- Moves a vapour valve's diaphragm: a spring shuts it, air opens it for pulses as short as 100 ms.
- All heights are from the valve seat, whose sealing bead is 6.7 to 7.7 mm in diameter. The shut diaphragm's upper face is at 0.3 mm.
- Stainless housing: 10 mm bore from 2.5 to 31 mm, crossed by a leak hole at 16 mm; 30 mm cylinder from its floor at 32 mm up to 42 mm. Air enters at that floor, at 6.2 to 7.6 bar.
- Spring: 20 mm outside, 110 N when its ends are at 38 and 57 mm. All of this force must reach the seat.
- Opening stop: a flat ring at 41.5 mm, 22 to 29 mm in diameter. Lift is 0.5 mm.
- Rubber rings: 26.5 × 2 and 7.5 × 1.5 mm.
- The diaphragm's end is at 180 °C; the cylinder should stay cooler. Air only.
- 80 a year.

Air has to beat the spring quickly. The 30 mm head less its 10 mm stem has 628 mm², so 6.2 bar gives 390 N against 110 N.

Head and stem are one turned piece of 303 stainless. It cuts freely, and carries about a tenth of the heat that aluminium would from the hot diaphragm to the rubber. Stainless sliding in stainless can seize, so the piston gets a 2 µm DLC coat. It has 0.08 mm of play in both bores.

The stem's flat tip is 9.3 mm across and covers the 7.7 mm bead with 0.8 mm to spare all round. When shut, the head stands 1 mm above the cylinder's floor; if it landed there, the seat would lose the spring's force.

A pocket 21 mm wide and 3 mm deep centres the spring. The rim round it meets the stop after 0.5 mm. The head's groove squeezes its 2 mm cord to 1.7 mm. The stem's ring sits at 27 mm, between the air and the leak hole.

The model, in build123d:

```python
"""Valve piston."""

from collections import namedtuple
from build123d import *

CUT = Mode.SUBTRACT
DIAPHRAGM = (22.8, 0.3)
AIR_PORT = 27
Actuator = namedtuple("Actuator", "outside thread reach bore stem pocket floor ring_z spring_foot piston_top rim spring_head stroke")
PULSE = Actuator(outside=36, thread=32, reach=6.5, bore=30, stem=10, pocket=21,
                 floor=32, ring_z=36, spring_foot=38, piston_top=41, rim=52, spring_head=57, stroke=0.5)
PISTON_GROOVE, STEM_GROOVE = (2.6, 1.7), (2, 1.2)  # wide and deep, for cords of 2 and 1.5
PISTON_PLAY = 0.08


def outline(*points):
    """A polygon; a third number rounds that corner."""
    with BuildSketch() as sketch:
        Polygon(*[p[:2] for p in points], align=None)
        for u, v, radius in (p for p in points if len(p) == 3):
            fillet(sketch.vertices().sort_by_distance((u, v, 0))[0], radius)
    return sketch.sketch


def turned(*profile, mode=Mode.ADD):
    """Revolves a profile of (diameter, z) about z."""
    revolve(Plane.XZ * outline(*[(d / 2, *rest) for d, *rest in profile]), Axis.Z, mode=mode)


def ring(outer, inner, start, end, mode=Mode.ADD):
    turned((inner, start), (outer, start), (outer, end), (inner, end), mode=mode)


def piston_with_stem(size, tip, play):
    """The head stands 1 clear of the cylinder's floor, so that all of the spring's force reaches the seat."""
    stem, head, foot, top = size.stem - play, size.bore - play, size.floor + 1, size.piston_top
    wide, deep = PISTON_GROOVE
    turned((0, tip), (stem - 0.6, tip), (stem, tip + 0.5), (stem, foot, 0.6), (head - 1, foot), (head, foot + 0.5), (head, top - 0.8),
           (head - 0.8, top), (size.pocket + 0.6, top), (size.pocket, top - 0.3), (size.pocket, size.spring_foot), (0, size.spring_foot))
    ring(size.bore, size.bore - 2 * deep, size.ring_z - wide / 2, size.ring_z + wide / 2, CUT)


wide, deep = STEM_GROOVE
with BuildPart() as piston:
    piston_with_stem(PULSE, DIAPHRAGM[1], PISTON_PLAY)
    ring(PULSE.stem, PULSE.stem - 2 * deep, AIR_PORT - wide / 2, AIR_PORT + wide / 2, CUT)

result = piston.part
```
